The lower jaw of a toy raptor is carried by a hidden lever on a 2 mm steel pin, which a link pulls to shut the mouth through 42.8°. With the hinge as datum, x along the jaw's lip and y up, the link's eye (2.85 mm bore, 3.3 to 5.9 mm left of the middle) sits at (−2.0, 4.8) and pulls with up to 15 N; the jaw bears upward on a flat at y = −9 and is held by a 2.2 mm thread-forming screw that enters 4.5 mm from below at x = 17. The lever passes through a slot 6.8 mm wide in a throat wall of 11.7 mm inner radius, comes to rest when open on a ledge at y = −10.8 between x = 4.5 and 7.4, and 200,000 a year are wanted.

The lever is die-cast zinc, for the sake of a hard pull on the jaw that acetal would not bear. It can turn on bare steel, since the link's 15 N puts little more than 1 MPa on its bore. It takes the thread-forming screw in a 2.0 mm hole; the 1.7 mm that suits a plastic would be too tight in zinc, and could break the screw. The piece is a plate 6 mm thick, which leaves 0.4 mm a side in the slot. It weighs about 6 g, and is cast flat, with one side pin for the screw's hole.

The hub is 5.8 mm across with a 2.15 mm bore. From there the arm drops to a flat heel at −10.8, which is the open stop, and steps up to the jaw's seat at −9. The boss over the seat is 5.4 mm high, so the screw's 4.5 mm stays inside it.

A 2.55 mm pin for the link stands on the left face. Fifteen newtons on 4.9 mm of leverage make 74 N·mm; in the arm, 5.2 mm deep and 6 thick, that is under 3 MPa. A hard downward pull on the jaw's tip would be far worse, and the slot leaves no width to answer it. Toys are pulled with 70 N. At the tip, x = 54.5, that acts 43 mm ahead of the step to the seat, where the arm is only 4.5 mm deep: 3,000 N·mm and about 150 MPa. Acetal yields near 65, and would fail that pull by more than twice. Die-cast zinc yields above 200 MPa, so the arm holds with a quarter of that in hand. The ledge takes some 500 N in the same pull, and must be tried under it. So must the screw, its thread and the jaw under its head: the jaw prises on the seat's back edge, 4.4 mm behind the screw, and draws on it with nearly 700 N.

CAD program (CadQuery, mm):

```python
"""Jaw lever. About the hinge, with the jaw level: x along the lip, z up (the brief's y), y to the left. Its heel rests on the throat wall's ledge when the mouth is open."""

import math
import cadquery as cq

RIB_DRAFT = 0.7
JAW_DROP = 31.5
JAW_CRANK, JAW_CRANK_ANGLE = 5.2, 81
CRANK_PIN, LINK_Y, LINK_THICK, LINK_EYE = 2.6, 3.3, 2.6, 5.4
JAW_PIN = 2
JAW_PIN_PLAY = 0.15
JAW_LEVER_Y = 3
JAW_SEAT, JAW_SCREW, JAW_BOSS, JAW_HEEL, JAW_LEVER_END = -9, 17, 5.4, -10.8, 19.3
JAW_LEVER_ARM = [(-2.4, -1.5), (3, JAW_HEEL), (10.8, JAW_HEEL), (12.6, JAW_SEAT), (JAW_LEVER_END, JAW_SEAT), (JAW_LEVER_END, JAW_SEAT + JAW_BOSS), (12.8, JAW_SEAT + JAW_BOSS),
                 (9.5, -5.6), (5.6, -5.6), (2.8, 0)]
JAW_LEVER_HOLE = ((3.7, -7.3), 2)
PILOT = 2.0  # for a 2.2 thread-forming screw in die-cast zinc


def toward(start, length, angle):
    return (start[0] + length * math.cos(math.radians(angle)), start[1] + length * math.sin(math.radians(angle)))


def between(a, b, t):
    return (a[0] + (b[0] - a[0]) * t, a[1] + (b[1] - a[1]) * t)


def post(place, d, tip, root, draft=RIB_DRAFT):
    """A round post, d across at its tip, which widens toward its root."""
    wide = d + 2 * abs(root - tip) * math.tan(math.radians(draft))
    return cq.Solid.makeCone(d / 2, wide / 2, abs(root - tip), cq.Vector(place[0], tip, place[1]), cq.Vector(0, root - tip, 0))


def crank_pin(place, plate):
    """A pin for the link's eye, on a shoulder."""
    shoulder = post(place, LINK_EYE - 1, LINK_Y - 0.1, plate - 0.5)
    return cq.Workplane(obj=shoulder).union(cq.Workplane(obj=post(place, CRANK_PIN - 0.05, LINK_Y + LINK_THICK + 0.4, plate)))


pin = toward((0, 0), JAW_CRANK, JAW_CRANK_ANGLE + JAW_DROP)
hub = cq.Workplane("XZ").circle(JAW_PIN / 2 + 1.9).extrude(JAW_LEVER_Y, both=True)
crank = (
    cq.Workplane("XZ")
    .center(*between((0, 0), pin, 0.5))
    .slot2D(JAW_CRANK + LINK_EYE - 0.6, LINK_EYE - 0.6, JAW_CRANK_ANGLE + JAW_DROP)
    .extrude(JAW_LEVER_Y, both=True)
)
arm = cq.Workplane("XZ").polyline(JAW_LEVER_ARM).close().extrude(JAW_LEVER_Y, both=True)
holes = (
    cq.Workplane("XZ")
    .circle((JAW_PIN + JAW_PIN_PLAY) / 2)
    .moveTo(*JAW_LEVER_HOLE[0])
    .circle(JAW_LEVER_HOLE[1] / 2)
    .extrude(JAW_LEVER_Y + 1, both=True)
)
pilot = cq.Solid.makeCone(PILOT / 2 + 0.02, PILOT / 2 - 0.03, JAW_BOSS, cq.Vector(JAW_SCREW, 0, JAW_SEAT), cq.Vector(0, 0, 1))

result = (
    hub.union(crank)
    .union(arm)
    .cut(holes)
    .union(crank_pin(pin, JAW_LEVER_Y))
    .cut(cq.Workplane(obj=pilot))
)
```
